- Needed: the plate between motor and gears in a small servo, 30,000 a year. Origin at the case centre, z = 0 at the upper seam, mm.
- It drops into a pocket 38.1 x 18.0, corner radius 1.6, floor at z -4. The cover clamps it at (±17.4, ±7.3), z 1.2, where 2 mm screws pass. The cover's mouth, 37.94 x 17.84 inside, goes over the plate's edge and is centred by it.
- Motor below at (-10.4, 0), face at z -4: boss 4 x 0.8, two M1.6 holes on a 12 circle at any angle, pinion 3.18 across up to z 0.4.
- Output at (4.25, 0): bearing of 6 bore, 3.5 wide from z -0.5, loaded sideways by 367 N. A potentiometer hangs below: 9.5 square, 4.5 deep, collar 4 x 2.4, 3 mm shaft passing up, two 1.7 screws.
- Bushes 2.4 long: 3.03 across at (-7.70, -4.50) and 4.53 at (-5.60, 2.55), both from z -3.3; 3.03 at (-12.55, -0.03) from z 1.7.
- Turning round that last bush: a wheel 11.1 across from z 0.8 to 2.5, with a 6.0 bore from z 0.8 to 4.5. At (-7.70, -4.50): a wheel 8.4 across, z -0.5 to 0.3.

One piece has to fix every lower axis, because gear play follows from the centres. I mould it in PA6-GF30, so that one tool sets them all.

- The plate is 3 thick, with a rim and corner seats up to z 1.2 that centre and carry the cover.
- The third bush stands almost over the motor pinion. A bridge 5.6 across carries it, at least 0.2 clear of the wheel that turns round it. The foot is open toward the low wheel.
- The pinion's room is cored from below. The motor's boss sits in an unbroken ring with 0.02 of play.
- The output's bearing runs on a hollow boss, 6 outside and 3.3 inside. At its foot, 367 x 1.75 / 19.1 gives 34 MPa before any notch effect. A flare and a fillet ease that corner.
- Two posts clock the potentiometer. They are 4.35 high, less than its 4.5, so the screw heads clamp it.

CAD program (build123d, mm):

```python
"""Gear deck."""

import math
from collections import namedtuple
from build123d import *

LENGTH = 40.5
WIDTH = 20.4
WALL = 1.2
DRAFT = 0.6  # degrees on moulded walls
LEAD_IN = 0.3  # chamfer on seats and spigots
SLIP = 0.1  # play between case pieces
PILOT_PLAY = 0.02  # round the motor's boss and the potentiometer's collar
ROOM_L, ROOM_W, ROOM_R = LENGTH - 2 * WALL, WIDTH - 2 * WALL, 1.6  # inside of the case
DECK_L, DECK_W = ROOM_L - SLIP, ROOM_W - SLIP
SHAFT_X = LENGTH / 2 - 16
MOTOR_X = -10.4
SCREW_PITCH = (34.8, 14.6)
SCREW_CLEAR_D = 2.3
BOSS_D = 4.6
DECK_UNDER, DECK_TOP, RIM_TOP, RIM_T = -4.0, -1.0, 1.2, 1.0
BRIDGE_D, BRIDGE_ROOF, BRIDGE_TOP, BRIDGE_FOOT_D, BRIDGE_FOOT_TOP = 5.6, 0.7, 4.0, 8, 0.3
SPIGOT_TOP, SPIGOT_FOOT_D = 2.9, 7.6
POT_BORE_D, POT_POST_Y, POT_POST_D, POT_PILOT_D = 3.3, 6.35, 4.0, 1.45
POT_POST_H = 4.35  # lower than the potentiometer, so that the screw heads clamp it
MOTOR_PILOT_H, MOTOR_SCREW_CLEAR_D, MOTOR_HEAD_SEAT_D, MOTOR_HEAD_Z = 1.2, 1.8, 3.4, -2.3
WHEEL_GAP, SHUT_OFF_DRAFT = 0.2, 3
Teeth = namedtuple("Teeth", "module count shift tip_d backlash")
FIRST_TEETH = Teeth(0.3, 27, -0.5, 8.4, 0.05)
CENTRES = (5.25, 6.6, 7.42, 10.17)  # of the four meshes, from the motor on
FIRST_ANGLE, THIRD_ANGLE = -59, 165.5  # from the motor and from the shaft
SHAFT_AT, MOTOR_AT = Vector(SHAFT_X, 0), Vector(MOTOR_X, 0)
FIRST_AT = MOTOR_AT + Vector(CENTRES[0], 0).rotate(Axis.Z, FIRST_ANGLE)
THIRD_AT = SHAFT_AT + Vector(CENTRES[3], 0).rotate(Axis.Z, THIRD_ANGLE)
SPAN = (THIRD_AT - FIRST_AT).length
SECOND_ANGLE = math.degrees(math.acos((SPAN**2 + CENTRES[1]**2 - CENTRES[2]**2) / (2 * SPAN * CENTRES[1])))
SECOND_AT = FIRST_AT + (THIRD_AT - FIRST_AT).normalized().rotate(Axis.Z, SECOND_ANGLE) * CENTRES[1]
MOTOR_TURN = 76  # the motor's screws stand between the bushes
Bush = namedtuple("Bush", "d bore_d")
PIN_BUSH, JOURNAL_BUSH = Bush(4.5, 2.5), Bush(3, 1.5)
BUSH_L = 2.4
END_PLAY = 0.1
SMALL_EDGE = 0.2  # chamfer at the mouths of the bores for the motor's boss and the potentiometer's collar
LOW_SHOULDER = -0.8
FIRST_FACE = 0.8
FACE_GAP = 0.5
HAT_BORE_H = 3.7
FIRST_Z = LOW_SHOULDER + LEAD_IN
SECOND_Z = FIRST_Z + FIRST_FACE + FACE_GAP
BRIDGE_SHOULDER = SECOND_Z + HAT_BORE_H - LEAD_IN
LOWER_BUSH_Z, BRIDGE_BUSH_Z = (shoulder - END_PLAY - BUSH_L for shoulder in (LOW_SHOULDER, BRIDGE_SHOULDER))
BUSH_SEATS = ((FIRST_AT, JOURNAL_BUSH), (SECOND_AT, JOURNAL_BUSH), (THIRD_AT, PIN_BUSH))
HUB_Z = -0.5
BEARING_BORE = 6
BEARING_EDGE = 0.15
MOTOR_BOSS_D = 4
MOTOR_SCREW_R = 6
POT_SIDE, POT_H, POT_COLLAR_D, POT_COLLAR_H = 9.5, 4.5, 4, 2.4


def level(z):
    return Plane.XY.offset(z)


def round_step(d, start, end, at=Vector(), mode=Mode.ADD, taper=0):
    """A boss or bore of diameter d from one level to another, drafted toward its end."""
    cone = 2 * abs(end - start) * math.tan(math.radians(taper))
    way = 1 if end > start else -1
    plane = Plane((at.X, at.Y, start), x_dir=(1, 0, 0), z_dir=(0, 0, way))
    add(Solid.make_cone(d / 2, (d - cone) / 2, abs(end - start), plane) if taper else Solid.make_cylinder(d / 2, abs(end - start), plane), mode=mode)


def round_edges(part, d, z, at=None):
    """The circular edges of that diameter on that level."""
    edges = part.edges().filter_by(GeomType.CIRCLE).filter_by_position(Axis.Z, z - 0.001, z + 0.001)
    return [e for e in edges if abs(2 * e.radius - d) < 0.001 and (at is None or (e.arc_center - at - Vector(0, 0, z)).length < 0.01)]


def screw_places():
    return [Vector(sx * SCREW_PITCH[0] / 2, sy * SCREW_PITCH[1] / 2) for sx in (1, -1) for sy in (1, -1)]


def motor_screw_places():
    return [MOTOR_AT + Vector(side * MOTOR_SCREW_R, 0).rotate(Axis.Z, MOTOR_TURN) for side in (1, -1)]


def pot_screw_places():
    return [SHAFT_AT + Vector(0, side * POT_POST_Y) for side in (1, -1)]


def corner_notches(radius):
    """Four notches, open toward the corners, that pass the case screws."""
    with BuildSketch(mode=Mode.PRIVATE) as notches:
        with GridLocations(SCREW_PITCH[0] + 2 * radius, SCREW_PITCH[1] + 2 * radius, 2, 2):
            RectangleRounded(4 * radius, 4 * radius, radius)
    return notches.sketch


def pinion_room():
    """The room round the motor pinion, which is cored from below through the motor's pilot."""
    with BuildPart(mode=Mode.PRIVATE) as room:
        round_step(MOTOR_BOSS_D - SLIP, DECK_UNDER + MOTOR_PILOT_H, BRIDGE_ROOF, MOTOR_AT, taper=SHUT_OFF_DRAFT)
    return room.part


with BuildPart() as deck:
    with BuildSketch(level(DECK_TOP)):
        RectangleRounded(DECK_L, DECK_W, ROOM_R)
    extrude(amount=DECK_UNDER - DECK_TOP, taper=DRAFT)
    chamfer(deck.edges().group_by(Axis.Z)[0], LEAD_IN)
    # rim and corner seats, which centre and carry the cover; the first and the second wheel pass through gaps
    with BuildSketch(level(DECK_TOP)):
        RectangleRounded(DECK_L, DECK_W, ROOM_R)
    extrude(amount=RIM_TOP - DECK_TOP)
    chamfer(deck.edges().group_by(Axis.Z)[-1], LEAD_IN)
    with BuildSketch(level(DECK_TOP)):
        RectangleRounded(DECK_L - 2 * RIM_T, DECK_W - 2 * RIM_T, ROOM_R - RIM_T)
        with Locations(*screw_places()):
            Circle(BOSS_D / 2, mode=Mode.SUBTRACT)
        with Locations((FIRST_AT.X, -DECK_W / 2), (-DECK_L / 2, SECOND_AT.Y)):
            Rectangle(BRIDGE_D + RIM_T, BRIDGE_D + RIM_T)
    extrude(amount=RIM_TOP - DECK_TOP, mode=Mode.SUBTRACT)
    # hollow boss for the lower bearing, on a flared foot
    round_step(SPIGOT_FOOT_D, HUB_Z, DECK_TOP, SHAFT_AT, taper=-45)
    round_step(BEARING_BORE, HUB_Z, SPIGOT_TOP, SHAFT_AT)
    chamfer(round_edges(deck, BEARING_BORE, SPIGOT_TOP), LEAD_IN)
    fillet(round_edges(deck, BEARING_BORE, HUB_Z), BEARING_EDGE)
    round_step(POT_BORE_D, SPIGOT_TOP, DECK_UNDER, SHAFT_AT, Mode.SUBTRACT, taper=-DRAFT)
    # bridge over the motor pinion, with a foot that is open toward the first wheel; the motor's pilot is a whole ring
    round_step(BRIDGE_D, DECK_TOP, BRIDGE_TOP, SECOND_AT, taper=DRAFT)
    for d, at in ((BRIDGE_FOOT_D, SECOND_AT), (BRIDGE_D, MOTOR_AT)):
        round_step(d, DECK_TOP, BRIDGE_FOOT_TOP, at, taper=SHUT_OFF_DRAFT)
    round_step(FIRST_TEETH.tip_d + 2 * WHEEL_GAP, DECK_TOP, BRIDGE_TOP, FIRST_AT, Mode.SUBTRACT, taper=-DRAFT)
    add(pinion_room(), mode=Mode.SUBTRACT)
    for d, height, at in ((MOTOR_BOSS_D, MOTOR_PILOT_H, MOTOR_AT), (POT_COLLAR_D, POT_COLLAR_H + SLIP, SHAFT_AT)):
        round_step(d + PILOT_PLAY, DECK_UNDER, DECK_UNDER + height, at, Mode.SUBTRACT)
        chamfer(round_edges(deck, d + PILOT_PLAY, DECK_UNDER, at), SMALL_EDGE)
    for (at, bush), floor in zip(BUSH_SEATS, (LOWER_BUSH_Z, BRIDGE_BUSH_Z, LOWER_BUSH_Z)):
        round_step(bush.d, floor + BUSH_L, floor, at, Mode.SUBTRACT)
    # posts that clock and hold the potentiometer
    for at in pot_screw_places():
        round_step(POT_POST_D, DECK_UNDER - POT_POST_H, DECK_UNDER, at, taper=-DRAFT)
        round_step(POT_PILOT_D, DECK_UNDER - POT_POST_H, DECK_UNDER + 1.2, at, Mode.SUBTRACT)
    with BuildSketch(level(DECK_UNDER)):
        with Locations(SHAFT_AT):
            Rectangle(POT_SIDE, POT_SIDE + SLIP)
    extrude(amount=-POT_H, taper=-DRAFT, mode=Mode.SUBTRACT)
    with BuildSketch(level(DECK_UNDER)):
        add(corner_notches(SCREW_CLEAR_D / 2))
    extrude(amount=RIM_TOP - DECK_UNDER, mode=Mode.SUBTRACT)
    for at in motor_screw_places():
        round_step(MOTOR_SCREW_CLEAR_D, DECK_UNDER, DECK_TOP, at, Mode.SUBTRACT)
        round_step(MOTOR_HEAD_SEAT_D, MOTOR_HEAD_Z, DECK_TOP, at, Mode.SUBTRACT)

result = deck.part
```
